In the robot's wrist, a motor and a reducer share one axis, and this part joins both to the wrist casting. It must keep hosed water out, and the reducer's grease in.

Zero is the casting's front face, forward positive. The casting has an 82 mm bore, 22 deep, and twelve M4 threads on a 100 mm circle. The reducer's case is 70 mm in diameter with its rear face at −2; eight M3 screws on a 62 mm circle come from the front and enter your part by 7 mm. The motor's face is at −16: 50 mm pilot, 3 high, four M4 screws on a 70 mm circle from behind, entering 6 mm. A 20 mm hub turns between them. A seal-holder ring, 108 mm outside and 70 inside, goes against your front at +5, and its twelve screws pass through you into the casting.

The reducer's peak torque is 43 N·m, and bending on the wrist reaches 70. We use 2 mm O-rings. 400 a year.

Everything here shares one axis, so I turn the part and let pilots do the centring: 81.96 mm in the casting, a 70 mm recess for the reducer and a 50 mm one for the motor. A 30 mm hole lets the 20 mm hub turn freely. In front, a flange 108 mm across and 5 thick is clamped under the ring by its twelve screws.

Eight small M3 screws hold the reducer by friction. For 43 N·m each must clamp with 43 / (8 × 0.15 × 0.031) = 1160 N, so I want steel threads, 8 deep, and choose C45. The M3 and M4 holes are set 22.5° apart, so they pass each other in the 14 mm web.

Water has two ways in, round the 82 mm spigot and under the ring, and grease could creep out past the motor's pilot. Each place gets an O-ring groove. The surface is blackened, which adds no thickness that would upset the fits. But blackening hardly slows rust, and hosed water wets the flange's rim and creeps along both its faces as far as the O-rings. So the rim is painted after blackening, with the faces masked, because paint under the screws' clamp would creep and slacken them. Both faces of the flange get a thin film of grease when the wrist is put together. They carry the torque by friction, but even at a greased 0.1 each of the twelve M4 screws need only clamp with 43 / (12 × 0.1 × 0.05) = 720 N, and an M4 gives over 2000. The reducer's recess stays dry, since its M3 screws count on 0.15.

The model, in OpenSCAD:

```openscad
// J6 adapter, for the robot's sixth axis. z runs forward from the floor of the reducer's recess, 2 mm behind the casting's front face.

$fn = 180;
eps = 0.01;

PLAY = 0.04;
LEAD_IN = 0.6;
EDGE = 0.4;  // chamfer of the rim and the bores
O_RING = 2;  // cord
GROOVE = [3, 1.5];  // width and depth of its groove

DRILL_POINT = 140;
M3_PITCH = 0.5;
M4_PITCH = 0.7;
M4_CLEARANCE = 4.5;

MOTOR_PILOT = 50;
MOTOR_CIRCLE = 70;
MOTOR_O_RING = MOTOR_PILOT + 4;
ADAPTER_SPIGOT = 82;
RING_CIRCLE = 100;

J6_CASE = 70;
J6_CIRCLE = 62;
J6_BORE = 30;
J6_MOTOR_FACE = -14;
PILOT_DEPTH = 3.5;
RING_D = 108;
RING_AT = [2, 7];
ADAPTER_GROOVE = [ADAPTER_SPIGOT - 2 * GROOVE[1], -3.5];  // floor's diameter, lower side

function point(d) = d / 2 / tan(DRILL_POINT / 2);

module bolt_circle(d, count, start = 0) {
    for (k = [0 : count - 1])
        rotate([0, 0, start + 360 * k / count])
            translate([d / 2, 0, 0])
                children();
}

// Holes go down from z = 0.
module drilled(d, depth) {
    rotate_extrude()
        polygon([[0, eps], [d / 2, eps], [d / 2, -depth], [0, -depth - point(d)]]);
}

module tapped(d, pitch, depth) {
    drill = d - pitch;
    shoulder = depth + 3 * pitch;
    rotate_extrude()
        polygon([
            [0, eps], [d / 2, eps], [d / 2, -depth], [drill / 2, -depth],
            [drill / 2, -shoulder], [0, -shoulder - point(drill)]
        ]);
}

// The groove in a face for an O-ring of this bore.
module ring_groove(bore) {
    middle = (bore + O_RING) / 2;
    rotate_extrude()
        translate([middle - GROOVE[0] / 2, -GROOVE[1]])
            square([GROOVE[0], GROOVE[1] + eps]);
}

// The groove in the spigot, for the O-ring that seals it.
module spigot_groove() {
    rotate_extrude()
        translate([ADAPTER_GROOVE[0] / 2, ADAPTER_GROOVE[1]])
            square([GROOVE[1] + 1, GROOVE[0]]);
}

// blackened all over, then painted on the flange's rim alone; the flange's two faces are greased at assembly, the reducer's recess stays dry
module turning() {
    spigot = (ADAPTER_SPIGOT - PLAY) / 2;
    rim = RING_D / 2;
    pilot = MOTOR_PILOT / 2;
    bore = J6_BORE / 2;
    recess = J6_CASE / 2;

    rotate_extrude()
        polygon([
            // outside
            [spigot - LEAD_IN, J6_MOTOR_FACE],
            [spigot, J6_MOTOR_FACE + LEAD_IN],
            [spigot, RING_AT[0]],
            [rim, RING_AT[0]],
            [rim, RING_AT[1] - EDGE],
            [rim - EDGE, RING_AT[1]],
            // inside
            [recess + EDGE, RING_AT[1]],
            [recess, RING_AT[1] - EDGE],
            [recess, 0],
            [bore, 0],
            [bore, J6_MOTOR_FACE + PILOT_DEPTH],
            [pilot, J6_MOTOR_FACE + PILOT_DEPTH],
            [pilot, J6_MOTOR_FACE + EDGE],
            [pilot + EDGE, J6_MOTOR_FACE]
        ]);
}

difference() {
    turning();
    spigot_groove();

    // reducer screws
    bolt_circle(J6_CIRCLE, 8, 22.5)
        tapped(3, M3_PITCH, 8);

    translate([0, 0, RING_AT[1]]) {
        // ring screw holes
        bolt_circle(RING_CIRCLE, 12)
            drilled(M4_CLEARANCE, RING_AT[1] - RING_AT[0] + 1);

        // ring O-ring
        ring_groove(ADAPTER_GROOVE[0] - 0.5);
    }

    translate([0, 0, J6_MOTOR_FACE])
        mirror([0, 0, 1]) {
            // motor screws
            bolt_circle(MOTOR_CIRCLE, 4, 45)
                tapped(4, M4_PITCH, 8);

            // motor O-ring
            ring_groove(MOTOR_O_RING);
        }
}
```
